- Upper half of a telescopic shank in a powered leg brace. Datum: the knee axis; distances run down the leg.
- Top: bonded into a 25.1 mm socket from 58 to 100 mm, with a 6 mm cross pin from side to side at 80 mm.
- Inside: a 20 mm rod slides by 160 mm. At full reach its top is 246 mm down.
- A key 6 mm wide and 28 mm long, centred at 272 mm, passes through the front wall into the rod. A bonded sleeve from 207 to 325 mm shuts it in.
- A lock with a 9.5 mm nose reaches the rod from behind at 258 mm.
- A shin clamp with a 25 mm bore slides round 140 mm, held from turning by a key 6 mm wide and 63 mm long in the front.
- Load: 113 Nm of knee torque, and 1,000 N along the leg. The shin cuff and the foot plate lie 92 and 88 mm inboard of the tube, so the torque can also twist it, and the 1,000 N also bends it sideways.
- 200 a year.

Bore and outside are nearly settled by what slides in and on: 25 mm outside and a 2.4 mm wall leave 20.2 mm for the rod. In 7075-T6 the full 113 Nm gives 128 MPa on the plain section. The 1,000 N on the foot plate adds 88 Nm sideways: 143 Nm in all, or 163 MPa, and 169 MPa with the straight push. Taken up by the shin cuff at 140 mm, the knee torque is a force of 807 N, which twists the tube with 74 Nm and adds 42 MPa of shear. All at once, that is equivalent to 184 MPa, against a yield strength of about 500 MPa. The sections cut for the keys and the lock lie further down, where the knee's moment has dropped, and come out no higher.

The tube is sawn from drawn stock, from 58 to 325 mm below the knee. At full reach the rod then still has 79 mm inside, about four diameters, to carry bending.

The rod's key sits in a window milled right through the front wall, 28 mm long, so its ends bear on the tube and stop the travel. The shin clamp's key only needs a seat: 1.4 mm deep, which leaves 1 mm of wall and a smooth bore for the rod. The lock's hole is 10.5 mm, with room round its nose. The cross pin's hole is reamed at 6 mm. The tube is anodised, with the fits masked.

The model, in FreeCAD:

```python
"""Shank tube.

The origin lies on the knee axis. Z points up the leg, so the tube lies at negative Z; -Y is the front.
"""

import FreeCAD as App
import Part
from FreeCAD import Vector

LINK_D = 25
SHANK_WALL = 2.4
CRANK_FLOOR = 58
CRANK_PIN = 80
SHANK_TUBE_END = 325
SHANK_KNOB = 258
SHANK_KEY_Z = 272
SHANK_KEY, SHIN_KEY = (6, 6, 28), (6, 6, 63)  # DIN 6885 A: width, height and length
KEY_PLAY = 0.05
SHIN_KEY_SINK = 1.4
LOCK_NOSE_D = 9.5
SHIN_Z = -140
PX = Vector(1, 0, 0)
PY = Vector(0, 1, 0)


def tube(d, wall, z, length):
    base = Vector(0, 0, z)
    return Part.makeCylinder(d / 2, length, base).cut(Part.makeCylinder(d / 2 - wall, length, base))


def keyway_of(key, centres):
    """Width, length and middle of the keyway in which a key travels between two centres."""
    return key[0] + KEY_PLAY, abs(centres[1] - centres[0]) + key[2] + KEY_PLAY, sum(centres) / 2


SHANK_WINDOW, SHIN_KEY_SEAT = (keyway_of(key, (z, z)) for key, z in ((SHANK_KEY, -SHANK_KEY_Z), (SHIN_KEY, SHIN_Z)))


def side_slot(d, side, slot, depth):
    """A round-ended slot along a rod or tube, on its +Y or -Y side."""
    width, length, middle = slot
    r = width / 2
    y = side * (d / 2 - depth)
    low = middle - length / 2 + r
    high = middle + length / 2 - r
    a, b = Vector(-r, y, low), Vector(r, y, low)
    c, e = Vector(r, y, high), Vector(-r, y, high)
    outline = Part.Wire([
        Part.Arc(a, Vector(0, y, low - r), b).toShape(),
        Part.LineSegment(b, c).toShape(),
        Part.Arc(c, Vector(0, y, high + r), e).toShape(),
        Part.LineSegment(e, a).toShape(),
    ])
    # runs 1 mm past the outside of the tube
    return Part.Face(outline).extrude(Vector(0, side * (depth + 1), 0))


piece = tube(LINK_D, SHANK_WALL, -SHANK_TUBE_END, SHANK_TUBE_END - CRANK_FLOOR)
piece = piece.cut(side_slot(LINK_D, -1, SHANK_WINDOW, SHANK_WALL + 1))
piece = piece.cut(side_slot(LINK_D, -1, SHIN_KEY_SEAT, SHIN_KEY_SINK))
piece = piece.cut(Part.makeCylinder(6 / 2, 2 * LINK_D, Vector(-LINK_D, 0, -CRANK_PIN), PX))
piece = piece.cut(Part.makeCylinder((LOCK_NOSE_D + 1) / 2, LINK_D, Vector(0, 0, -SHANK_KNOB), PY))

result = piece
Part.show(result)
```
